- Half of a gripper that lifts cartons from above: it carries twelve suction cups and leads their vacuum to one ejector.
- Datum: centre of its top face; x along the bar.
- Cups: 40 mm across, G1/8 thread 7.5 long, on the underside.
- Ejector: G1/8 thread 4 long, on top at (110, 30). Vacuum 0.6 bar.
- A plate lies on top, with M6 screws at (±50, 0) and M4 screws near one long edge, at (±50, 55). Either long edge may be the outer one.
- A second bar lies alongside, 130 mm between centres. With 25 mm for a cap and its screws at each end, the bar must stay inside a 400 mm carton.
- Each cap closes its end of the bar over a flat gasket, with five M4 screws: one in the middle of the end, and four at 55 mm to either side and 17.5 mm above and below it.
- Load: half of a 20 kg carton, 200 N with a hard stop.
- 300 a year, two per gripper. It rides at the arm's tip, so mass counts.

Every cup needs an air path, and solid bar with drilled ducts would be heavy. An extrusion brings the duct along its whole length and stays hollow elsewhere. The bar is sawn to 290 mm and tapped in a jig.

At 120 mm wide it leaves 10 mm to its neighbour. Twelve cups sit in two rows 60 mm apart, at 45 mm pitch, so 40 mm cups do not touch. The duct is 8 mm high over both rows and rises on one side to the ejector. Three closed chambers save weight.

The floor is 5 mm thick, which gives the cups five turns of G1/8 thread. The roof is 4 mm, as long as the ejector's thread. A 10 mm web in the middle takes the M6 screws. Solid corners take the M4 screws on both edges, so one bar serves either side, and four of the five screws of each end cap.

The part in FreeCAD (millimetres):

```python
"""Suction bar. The origin is the middle of the bar, so its top face lies at z = 22.5."""

import FreeCAD as App
import Part
from FreeCAD import Vector

PITCH = {3: 0.5, 4: 0.7, 5: 0.8, 6: 1, 8: 1.25, 10: 1.5, 12: 1.75}
G18 = 9.73
TOOL_SCREW_X = 50
BAR_L = 290
BAR_W = 120
BAR_H = 45
BAR_WALLS = (2.5, 4, 5)
BAR_WEB = 10
BAR_BOSS = 9
BAR_DUCT = 8
BAR_SCREWS = [(s * (BAR_W / 2 - 5), u * (BAR_H / 2 - 5)) for s in (-1, 1) for u in (-1, 1)] + [(0, 0)]
EDGE_SCREWS = [(s * TOOL_SCREW_X, u * (BAR_W - BAR_BOSS - 1) / 2) for s in (-1, 1) for u in (-1, 1)]  # in a bar's upper corners; the outer pair holds the plate's edge
CUP_PITCH = 45
CUP_ROW = 30
EJECTOR_AT = (110, 30)
CUPS = [(CUP_PITCH * (k - 2.5), s * CUP_ROW) for k in range(6) for s in (-1, 1)]
UP = Vector(0, 0, 1)
DOWN = Vector(0, 0, -1)


def rectangle(x0, x1, y0, y1):
    return [(x0, y0), (x1, y0), (x1, y1), (x0, y1)]


def slab(points, t, start):
    """A (y, z) profile at x = start, extruded by t along x."""
    corners = [Vector(start, y, z) for y, z in points]
    return Part.Face(Part.makePolygon(corners + corners[:1])).extrude(Vector(t, 0, 0))


def blind(d, depth, places, direction=DOWN):
    """Holes that enter each place along the direction."""
    return [Part.makeCylinder(d / 2, depth, p, direction) for p in places]


def tapped(d, depth, places, direction=DOWN):
    """Blind threads, with the tap drill's depth beyond them."""
    return blind(d, depth, places, direction) + blind(d - PITCH[d], depth + 2 * PITCH[d], places, direction)


def bar_chambers():
    """The vacuum duct, low over both rows of cups and rising to the ejector, and the three dead chambers round it."""
    side, top, bottom = BAR_WALLS
    w, h, b = BAR_W / 2, BAR_H / 2, BAR_BOSS
    floor, roof, far, near = bottom - h, h - top, CUP_ROW + BAR_DUCT, CUP_ROW - BAR_DUCT
    shelf = floor + BAR_DUCT + side
    duct = [(-far, floor), (far, floor), (far, roof), (near, roof), (near, floor + BAR_DUCT), (-far, floor + BAR_DUCT)]
    flank = [(far + side, floor), (w - b, floor), (w - b, b - h), (w - side, b - h), (w - side, h - b), (w - b, h - b), (w - b, roof)]
    wide = [(-y, z) for y, z in flank + [(BAR_WEB / 2, roof), (BAR_WEB / 2, shelf), (far + side, shelf)]]
    return [duct, flank + [(far + side, roof)], rectangle(BAR_WEB / 2, near - side, shelf, roof), wide]


def bar_outline():
    w, h = BAR_W / 2, BAR_H / 2
    upper = [(w, h - BAR_BOSS), (w - 1, h - BAR_BOSS), (w - 1, h - 6), (w, h - 6), (w, h - 1), (w - 1, h)]
    flank = [(y, -z) for y, z in upper[::-1]] + upper  # with two grooves along it
    return flank + [(-y, z) for y, z in flank[::-1]]


def on_face(points, z=0):
    return [Vector(p[0], p[1], z) for p in points]


start = -BAR_L / 2
bar = slab(bar_outline(), BAR_L, start)
for chamber in bar_chambers():
    bar = bar.cut(slab(chamber, BAR_L, start))

holes = blind(G18, BAR_WALLS[2], on_face(CUPS, -BAR_H / 2), UP)
holes += blind(G18, BAR_WALLS[1], on_face([EJECTOR_AT], BAR_H / 2))
holes += tapped(6, 12, on_face([(s * TOOL_SCREW_X, 0) for s in (-1, 1)], BAR_H / 2))
holes += blind(4, BAR_BOSS, on_face(EDGE_SCREWS, BAR_H / 2))
for s in (-1, 1):
    holes += tapped(4, 12, [Vector(s * BAR_L / 2, y, z) for y, z in BAR_SCREWS], Vector(-s, 0, 0))

result = bar.cut(holes).removeSplitter()
Part.show(result)
```
